The deck is a wafer developer's working surface. Datum: middle of its front edge, x right, y back.

- Cabinet below, 650 × 750: M4 threads at x 0 and ±200 on y 15 and 725; at x ±298.5 on y 100, 280, 460.
- Lift-out rim: collar 378 at (0, 280), locating pot 14 at (193.9, 228.1).
- Bowl, 5 kg, hung below: its flange has eight 6 mm holes on circle 484 round (0, 280), the first 22.5° from x.
- Arm post: column 38 at (164.6, 506.5), four M4 on circle 48, 15 N m.
- 12 mm stems: (91, 540), (195, 462).
- Sensor M12 × 1: (−255, 102).
- Lid hinges: M4 studs at y 642, 15 either side of x −237, 0, 237.
- Gas-spring blocks, 50 N each: M4 at x ±210, y 377 and 403.
- Earth: M4 at (−160, 596).

Developer (2.38% TMAH) and water are wiped off daily. Screw heads must not stand proud round the edge or the post. Thirty a year.

A surface that is wiped daily should be one flat sheet with few places for liquid to sit. I choose 304 stainless, laser cut and polished, 650 mm wide so that it covers the cabinet's top edges.

Countersunk M4 screws set the thickness. Their countersinks are (8.96 − 4.5) / 2 = 2.2 mm deep and would cut right through a 2 mm sheet. At 3 mm there is metal left, and the strut blocks, earth screw and sensor can thread straight into the deck.

The main opening is 379 mm, 0.5 mm clear of the rim's collar all round. The pot's hole is 15 mm, so the pot keys the rim without jamming. The arm post's hole is 38.3 mm, which centres the column closely.

The bowl hangs on M5 studs welded underneath, so no holes are cut for it. The arm's 15 N m on a 3 mm sheet must be tested for flexing.

CAD program (OpenSCAD, mm):

```openscad
// Deck. Its top lies on z = 0, with the origin in the middle of its front edge.

$fn = 96;

eps = 0.01;
SIDES = [-1, 1];
CLEAR = 4.5;  // M4 clearance holes
COUNTERSINK = 2.24;
SHEET = 1.5;
SEAM = 0.15;
WIDTH = 650;
DEPTH = 750;
DECK_Z = [932, 935];
POST = 50;
RAIL_H = 30;
POST_Y = [25, 535, 725];
FRAME_X = WIDTH / 2 - SHEET;
POST_X = FRAME_X - POST / 2;
BAY_MID = (POST_Y[0] + POST_Y[1]) / 2;
HINGE_X = [-237, 0, 237];
HINGE_Y = 622;
HINGE_PITCH = 30;
HINGE_STUD_OFF = 20;
STRUT_X = 231;
STRUT_FOOT = [390, 944];
STRUT_SPACER = 10;
STRUT_RISE = STRUT_SPACER + 3;
STRUT_BLOCK = [16, 40, 19];
STRUT_BLOCK_HOLES = 26;
STRUT_BLOCK_X = STRUT_X - STRUT_RISE - STRUT_BLOCK[0] / 2;
SPIN_Y = 280;
RIM_BORE = 375;
DECK_HOLE = RIM_BORE + 2 * SHEET + 1;
DECK_SCREW_X = [-200, 0, 200];
DECK_SCREW_OFF = [-180, 0, 180];
PURGE_AT = [91, 540];
SPARE_AT = [195, 462];
LID_SENSOR_AT = [-255, 102];
EARTH_AT = [-160, 596];
STEM = [12, 16];
ARM_REACH = 280;
ARM_BEARING_ANGLE = 54;  // the post's place from the spin axis
ARM_AT = [0, SPIN_Y] + polar(ARM_REACH, ARM_BEARING_ANGLE);
ARM_HEADING = 236.5;
ARM_RANGE = [-8, 39.5];
ARM_POST_D = 38;
ARM_FOOT_BOLTS = 48;
POT_D = 14;
POT_AT = ARM_AT + polar(ARM_REACH, ARM_HEADING + ARM_RANGE[1]);

function polar(radius, angle) = radius * [cos(angle), sin(angle)];

function circle_of(diameter, count, start = 45) =
    [for (k = [0 : count - 1]) polar(diameter / 2, start + 360 * k / count)];

DECK_SCREWS = [
    for (x = DECK_SCREW_X, y = [RAIL_H / 2, POST_Y[2]]) [x, y],
    for (s = SIDES, y = DECK_SCREW_OFF) [s * POST_X, BAY_MID + y]
];
HINGE_STUDS = [
    for (x = HINGE_X, s = SIDES) [x + s * HINGE_PITCH / 2, HINGE_Y + HINGE_STUD_OFF]
];
STRUT_BLOCK_SCREWS = [
    for (a = SIDES, b = SIDES) [a * STRUT_BLOCK_X, STRUT_FOOT[0] + b * STRUT_BLOCK_HOLES / 2]
];

t = DECK_Z[1] - DECK_Z[0];

module holes(places, d) {
    for (p = places)
        translate([p[0], p[1], -t - eps])
            cylinder(d = d, h = t + 2 * eps);
}

// Holes for ISO 10642 screws, entering from the top.
module countersunk(places, m) {
    r = COUNTERSINK * m / 2;
    holes(places, CLEAR);
    for (p = places)
        translate([p[0], p[1], -r])
            cylinder(r1 = 0, r2 = r + eps, h = r + eps);
}

module slab(w, h, r) {
    translate([0, 0, -t])
        linear_extrude(t)
            offset(r = r)
                square([w - 2 * r, h - 2 * r], center = true);
}

difference() {
    translate([0, DEPTH / 2 + SEAM, 0])
        slab(WIDTH, DEPTH - 2 * SEAM, 1);
    holes([[0, SPIN_Y]], DECK_HOLE, $fn = 360);
    holes([ARM_AT], ARM_POST_D + 0.3);
    holes([POT_AT], POT_D + 1);
    holes([PURGE_AT, SPARE_AT], STEM[0] + 0.3);
    holes([LID_SENSOR_AT], 12);
    holes(HINGE_STUDS, CLEAR);
    holes(concat(STRUT_BLOCK_SCREWS, [EARTH_AT]), 4);
    countersunk(DECK_SCREWS, 4);
    translate(ARM_AT)
        countersunk(circle_of(ARM_FOOT_BOLTS, 4), 4);
}
```
